Please design the joint between a drone's landing leg and the 2 mm plate above it. Datum: the point where the leg's axis meets the plate's underside, x outboard, y fore and aft, s down along the leg.

The leg is a 25 mm tube with a 0.7 mm wall. It leans outward by 25 degrees from vertical, and its top end lies at s = 8.9. It has 2.7 mm cross holes along y at s = 24. The plate has 2.7 mm holes at x = -12.3 and 18.7, y = ±14. A 12 mm camera rail runs fore and aft at x = 14.7, its axis 9 mm below the plate. It ends at y = -20, its end edges broken by 0.2 mm, and leans on your part to keep from sliding back.

A hard landing pushes up with 75 N at the foot. That makes 10 N m outward and, on the gear's tip, 12 N m fore and aft at the datum. A workshop must be able to change the leg with hand tools. Annual need: 2,000, used outdoors.

The leg must be held without play yet come out for repair, so this is a slit collar with a screwed flange. Its slanted shape needs no slides in a mould that opens along the leg, but the four flange holes stand 25 degrees off that direction and are drilled afterwards, like the cross holes. PA6-GF30 is stiff enough to clamp a thin tube without denting it.

The collar reaches 38 mm down the leg and grips about 29 mm of it. Its seat is bored after moulding, because a drafted seat would touch at one end only. A 2.4 mm slit and a pinch screw at s = 33 close it. A cross bolt at s = 24 keeps the leg from turning or pulling out.

The flange is 3.6 mm thick and lies flat under the plate. It ends near y = ±19, just clear of the rail, and stops it over only 0.4 mm of height, as the rail's broken edge takes 0.2 mm of the 0.6 mm overlap. Fore and aft, 12 N m on screw rows 28 mm apart gives about 210 N a screw; the outward 10 N m, on rows 31 mm apart, adds about 160 N at the worst one. The clamped joint is to be tested with a tip landing.

The part in CadQuery (millimetres):

```python
"""Leg bracket. z runs up the leg's axis to the underside of the bottom plate; +x is outboard."""

from math import cos, radians, sin, tan
import cadquery as cq

DRAFT = 1
SLOPE = tan(radians(DRAFT))
SCREW_HOLE = 2.7
LUG_H = 4.2
LEAD_IN = 0.4
BOTTOM_Z = 297
LEG_SCREW_IN, LEG_SCREW_Y = 48, 14
LEG_SCREW_OUT = 79
TUBE_D = 25
TUBE_R = TUBE_D / 2
SPLAY, TRACK, SKID_Z = 25, 386, 12.5
LEG_START = 2
LEG_LENGTH = 303
LEG_SPAN = (BOTTOM_Z - SKID_Z) / cos(radians(SPLAY))
LEG_TOP_X = TRACK / 2 - LEG_SPAN * sin(radians(SPLAY))
BRACKET_R, BRACKET_LENGTH, FLANGE_T, FLANGE_X, FLANGE_Y = 15.1, 38, 3.6, (-17.5, 24), 19
BRACKET_HOLE_D, BRACKET_SLIT, BRACKET_PAD = 23.4, 2.4, (6.4, 15.2)
PINCH_X, PINCH_Z, CROSS_BOLT_Z = 18.5, -33, -24


def drafted_block(x, length, width, height):
    """A sharp-cornered block from the bracket's lower end, widening upwards by the draft."""
    growth = 2 * height * SLOPE
    return (
        cq.Workplane("XY", origin=(x, 0, -BRACKET_LENGTH))
        .rect(length, width)
        .workplane(offset=height)
        .rect(length + growth, width + growth)
        .loft(ruled=True)
    )


FLANGE_FACE = cq.Plane(
    origin=(0, 0, 0),
    xDir=(cos(radians(SPLAY)), 0, -sin(radians(SPLAY))),
    normal=(sin(radians(SPLAY)), 0, cos(radians(SPLAY))),
)
BRACKET_SEAT = LEG_START + LEG_LENGTH - LEG_SPAN
FLANGE_HOLES = [(x - LEG_TOP_X, s * LEG_SCREW_Y) for x in (LEG_SCREW_IN, LEG_SCREW_OUT) for s in (1, -1)]

tall, seat = BRACKET_LENGTH + 15, BRACKET_SEAT

# Clamp: barrel, cross bolt pads and pinch lugs
barrel = (
    cq.Workplane("XY", origin=(0, 0, -BRACKET_LENGTH))
    .circle(BRACKET_R - BRACKET_LENGTH * SLOPE)
    .extrude(tall, taper=-DRAFT)
)
pads = drafted_block(0, BRACKET_PAD[0], 2 * (BRACKET_PAD[1] - (BRACKET_LENGTH + CROSS_BOLT_Z) * SLOPE), tall)
lugs = drafted_block(PINCH_X - 1.5, 10, 2 * (LUG_H - (BRACKET_LENGTH + PINCH_Z) * SLOPE), tall)
bracket = barrel.union(pads).union(lugs)

# Sloping flange
plan = (
    cq.Workplane("XY", origin=(sum(FLANGE_X) / 2, 0, -20))
    .placeSketch(cq.Sketch().rect(FLANGE_X[1] - FLANGE_X[0], 2 * FLANGE_Y).vertices().fillet(3))
    .extrude(35, taper=-DRAFT)
)
slab = cq.Workplane(FLANGE_FACE).workplane(offset=1).rect(80, 60).extrude(-(FLANGE_T + 1))
above = cq.Workplane(FLANGE_FACE).box(80, 60, 40, centered=(True, True, False))
bracket = bracket.union(plan.intersect(slab)).cut(above)

# Tube seat
bore = (
    cq.Workplane("XZ")
    .polyline([
        (0, -BRACKET_LENGTH),
        (TUBE_R + LEAD_IN, -BRACKET_LENGTH),
        (TUBE_R, LEAD_IN - BRACKET_LENGTH),
        (TUBE_R, seat),
        (BRACKET_HOLE_D / 2, seat),
        (BRACKET_HOLE_D / 2 + 25 * SLOPE, seat + 25),
        (0, seat + 25),
    ])
    .close()
    .revolve(360, (0, 0, 0), (0, 1, 0))
)
bracket = bracket.cut(bore)

# Slit, up to the underside of the flange
slit = (
    cq.Workplane("YZ", origin=(5, 0, 0))
    .polyline([
        (-BRACKET_SLIT / 2 - 0.2, -BRACKET_LENGTH - 1),
        (BRACKET_SLIT / 2 + 0.2, -BRACKET_LENGTH - 1),
        (BRACKET_SLIT / 2 - 0.2, 0),
        (-BRACKET_SLIT / 2 + 0.2, 0),
    ])
    .close()
    .extrude(25)
    .cut(above.translate(FLANGE_FACE.zDir * -FLANGE_T))
)
bracket = bracket.cut(slit)

# Flange screws, pinch bolt and cross bolt
screws = (
    cq.Workplane(FLANGE_FACE)
    .pushPoints(FLANGE_HOLES)
    .circle(SCREW_HOLE / 2)
    .extrude(-(FLANGE_T + 0.5))
)
bolts = (
    cq.Workplane("XZ")
    .pushPoints([(PINCH_X, PINCH_Z), (0, CROSS_BOLT_Z)])
    .circle(SCREW_HOLE / 2)
    .extrude(20, both=True)
)
result = bracket.cut(screws).cut(bolts)
```
